- What it does: joins a small gear motor to the block in which a worm runs, and keeps the worm's front bearing in its seat.
- Datum: the worm's axis and the block's front face.
- Block: a bearing 12 × 24 × 6 lies 2 mm deep in a 24 mm bore. The bore has no shoulder behind it: the worm backs the bearing, and a shim picked for the worm's rear bearing sets the preload of both. Only its outer ring may be touched; the inner ring turns and is about 16 mm across. The worm's nose, 12 mm across, turns with it and stands 2.5 mm out of the block. Four M3 threads lie 19 mm to each side and 10 mm above and below the axis.
- Motor: 32 mm diameter, face 6 mm in front of the block; pilot 16 × 2 mm; four M3 threads at ±9.2 mm both ways; 6 mm shaft; 2.5 N m.
- Room: 24 mm to each side of the axis, and 15.5 mm above it.
- Thrust from the bearing: up to 1.6 kN.
- Yearly need: 200.

One milled plate of 6061-T6, 46 × 30 × 6 mm, does both jobs. Its 23.96 mm spigot, 2 mm long, fills the mouth of the bearing's bore, so it centres the motor on the worm and backs the outer ring against the thrust. No shoulder stops the ring, so the shim is picked to give the right preload with the flange screwed flat on the block. The 16.02 mm bore takes the motor's pilot and leaves 2 mm all round the worm's nose. A 1 mm chamfer at the spigot's end keeps it off the inner ring.

The motor's screws lie behind the bearing, where no key reaches once the flange is on. So they go in first, from the spigot side, with their heads sunk 3.2 mm into the plate. Under them 2.8 mm of metal remains. Their counterbores notch the spigot's edge in four places, and the ring is held between these.

Four more M3 screws fix the flange to the block and take the 1.6 kN, 400 N each. The plate ends 0.5 mm below the limit above it.

The part in build123d (millimetres):

```python
"""Motor flange. Lies on the block's front face at z = 0, with the worm's axis on z and the motor at +z; x runs to the side, y up. Its spigot centres it in the bearing's seat and backs the outer ring."""

from build123d import *

Z = Vector(0, 0, 1)
BOTH = (1, -1)
CLEARANCE = {2: 2.4, 2.5: 2.9, 3: 3.4, 4: 4.5, 5: 5.5, 6: 6.6, 8: 9}  # ISO 273
COUNTERBORE = {2: 4.4, 2.5: 5.3, 3: 6.2, 4: 7.5, 5: 9.5}
B71901 = (12, 24, 6)
LEAD = 0.5  # lead-in of bores and shaft ends
SLIDE = 0.04
DECK_Z = 55
SPIGOT = 2
LOWER_FOOT = (-81, 71)
WORM_M = 1.5
WORM_D = 18
WHEEL_TEETH = 30
WORM_Z = LOWER_FOOT[1] - (WORM_D + WORM_M * WHEEL_TEETH) / 2
CRADLE_Y = 23
FLANGE_T = 6
FLANGE_SCREWS = [(a * 19, WORM_Z + b * 10) for a in BOTH for b in BOTH]
LIFT_MOTOR_PILOT = 16
LIFT_MOTOR_SCREWS = [(a * 9.2, b * 9.2) for a in BOTH for b in BOTH]


def spots(points, way):
    """Places for holes or screws, their z along way (out of the work)."""
    return [Plane(tuple(p), z_dir=way).location for p in points]


def stepped(start, *steps, ends=(LEAD, LEAD)):
    """Radius and place along a row of diameters, each given as (diameter, where it ends), with a chamfer at both ends (negative in a bore)."""
    line, z = [], start
    for d, to in steps:
        line += [(d / 2, z), (d / 2, to)]
        z = to
    (r0, z0), (r1, z1), (a, b) = line[0], line[-1], ends
    first = [(r0 - a, z0), (r0, z0 + abs(a))] if a else line[:1]
    last = [(r1, z1 - abs(b)), (r1 - b, z1)] if b else line[-1:]
    return first + line[1:-1] + last


def bored(start, *steps, ends=(LEAD, LEAD)):
    return stepped(start, *steps, ends=(-ends[0], -ends[1]))


def half_section(outside, inside=None):
    """The half section of a turned piece, to revolve about z."""
    inside = inside or [(0, outside[0][1]), (0, outside[-1][1])]
    with BuildSketch(Plane.XZ) as section:
        Polygon(*outside, *inside[::-1], align=None)
    return section.sketch


class Bore(BasePartObject):
    """A stepped hole from z = 0 down; each step is (diameter, depth), and lead is the chamfer at its mouth."""

    def __init__(self, *steps, lead=0):
        wall = [(r, -z) for r, z in bored(0, *steps, ends=(lead, 0))]
        outline = Wire.make_polygon([(r, 0, z) for r, z in [(0, 0), *wall, (0, wall[-1][1])]])
        super().__init__(Solid.revolve(Face(outline), 360, Axis.Z), mode=Mode.SUBTRACT)


def counterbored(size, sink, through):
    Bore((COUNTERBORE[size], sink), (CLEARANCE[size], through))


with BuildPart() as flange:
    Box(2 * CRADLE_Y, 2 * (DECK_Z - WORM_Z) - 1, FLANGE_T, align=(Align.CENTER, Align.CENTER, Align.MIN))
    chamfer(flange.edges().filter_by(Axis.Z), 1)
    revolve(half_section(stepped(-SPIGOT, (B71901[1] - SLIDE, 0), ends=(LEAD, 0))), Axis.Z)
    with Locations((0, 0, FLANGE_T)):
        Bore((LIFT_MOTOR_PILOT + 0.02, FLANGE_T + SPIGOT), lead=LEAD)
    with Locations(*spots([(0, 0, -SPIGOT)], -Z)):
        Bore((LIFT_MOTOR_PILOT + 0.02, FLANGE_T), lead=1)  # clear of the bearing's inner ring
    with Locations(*[(y, z - WORM_Z, FLANGE_T) for y, z in FLANGE_SCREWS]):
        Bore((CLEARANCE[3], FLANGE_T))
    with Locations(*spots([(x, y, -SPIGOT) for x, y in LIFT_MOTOR_SCREWS], -Z)):
        counterbored(3, SPIGOT + 3.2, SPIGOT + FLANGE_T)

result = flange.part
```
